This is the driven side of a robot's wrist fork: it takes the pitch torque from a reducer to the cross-piece that carries the hand.

With the pitch axis as origin and x towards the hand: the reducer's output face has a 22 mm pilot, 4 mm high, and six M6 threads on a 46 mm circle. The cross-piece is 20 mm thick, from x = 88 to 108, and 88 mm high. Its end lies in the same plane as the output face and has two M6 threads at x = 98, 37 mm above and below the axis. An M16 cable gland, 22 mm across, must sit at x = 63 on the axis's level.

A connector, 20 mm in diameter, stands on the fixed side at x = −63 and sticks out past your part, which swings 120° one way and 95° the other. Torque is 150 N m rated, 210 N m peak. Outdoors. 40 a year.

Output face and cross-piece lie in one plane, so a flat plate joins them: 12 mm 6061-T6, laser-cut, with pilot bore and screw holes finished in a jig.

The connector shapes the outline. At 120° it comes alongside the plate's long edge, so I keep that edge 38 mm from the axis, which leaves about 6.6 mm. The rear end is rounded at 37 mm and stays well inside the connector's circle. Only at the cross-piece does the plate widen to 88 mm, to match its height.

At 150 N m each output screw holds 150 / 0.023 / 6 = 1.1 kN by friction, and at the 210 N m peak 1.5 kN. With a friction of 0.15 that takes 10 kN of preload, so these screws must be class 10.9. The two cross-piece screws are 74 mm apart and see 2.0 kN each at rated torque and up to 2.8 kN at the peak. An M6 like those at the output would hold only 1.5 kN by friction, and slip up to 0.6 mm in a 6.6 mm hole. In shear it would be about 140 MPa, which it would stand, but a joint that slips whenever the load reverses works loose. So these two are M8 × 25 button heads of class 10.9 in 9 mm holes: tightened to 20 kN, each holds 3.0 kN. That is only just above the peak, so they are tightened with a torque wrench. Their 14 mm heads just reach the plate's edge, which is deburred there and not chamfered. I ask the cross-piece's designer for M8 threads, 15 mm deep, in the same two places instead of the M6. The gland screws into its own M16 hole.

CAD program (FreeCAD, mm):

```python
"""Drive cheek."""

import math
import FreeCAD as App
import Part
from FreeCAD import Vector

CLEARANCE = {3: 3.4, 4: 4.5, 5: 5.5, 6: 6.6, 8: 9, 10: 11, 12: 13.5, 16: 17.5}
CHEEK_Y = (40, 52)
HAND_LOOP_X = 63
BRIDGE = (88, 108)
BRIDGE_HIGH = 44
PY = Vector(0, 1, 0)


def polar(radius, degrees):
    return radius * math.cos(math.radians(degrees)), radius * math.sin(math.radians(degrees))


def hole_circle(diameter, angles):
    """Places (x, z) on a circle about the y axis."""
    return [polar(diameter / 2, angle) for angle in angles]


def evenly(count, start=0):
    return [start + 360 * k / count for k in range(count)]


def side(points, y0, y1):
    """Extrudes corners (x, z, radius) from y0 to y1 and rounds them."""
    corners = [Vector(x, y0, z) for x, z, _ in points]
    shape = Part.Face(Part.makePolygon(corners + corners[:1])).extrude(PY * (y1 - y0))
    for x, z, radius in points:
        middle = Vector(x, (y0 + y1) / 2, z)
        edges = [e for e in shape.Edges if e.CenterOfMass.distanceToPoint(middle) < 0.01]
        shape = shape.makeFillet(radius, edges)
    return shape


def bores(places, d):
    """A cylinder right through the cheek at each place (x, z)."""
    y0, y1 = CHEEK_Y
    return [Part.makeCylinder(d / 2, y1 - y0 + 2, Vector(x, y0 - 1, z), PY) for x, z in places]


PITCH_OUTPUT_SCREWS = hole_circle(46, evenly(6))
BRIDGE_SCREWS = [(sum(BRIDGE) / 2, z) for z in (-37, 37)]


def wrist_cheek():
    return [(-38, -38, 37), (66, -38, 30), (BRIDGE[0], -BRIDGE_HIGH, 10), (BRIDGE[1], -BRIDGE_HIGH, 3), (BRIDGE[1], BRIDGE_HIGH, 3),
            (BRIDGE[0], BRIDGE_HIGH, 10), (66, 38, 30), (-38, 38, 37)]


plate = side(wrist_cheek(), *CHEEK_Y)
holes = bores([(0, 0)], 22.03)
holes += bores([(HAND_LOOP_X, 0)], 16)
holes += bores(PITCH_OUTPUT_SCREWS, CLEARANCE[6])
holes += bores(BRIDGE_SCREWS, CLEARANCE[8])  # M6 would slip at rated torque

result = plate.cut(holes)
Part.show(result)
```
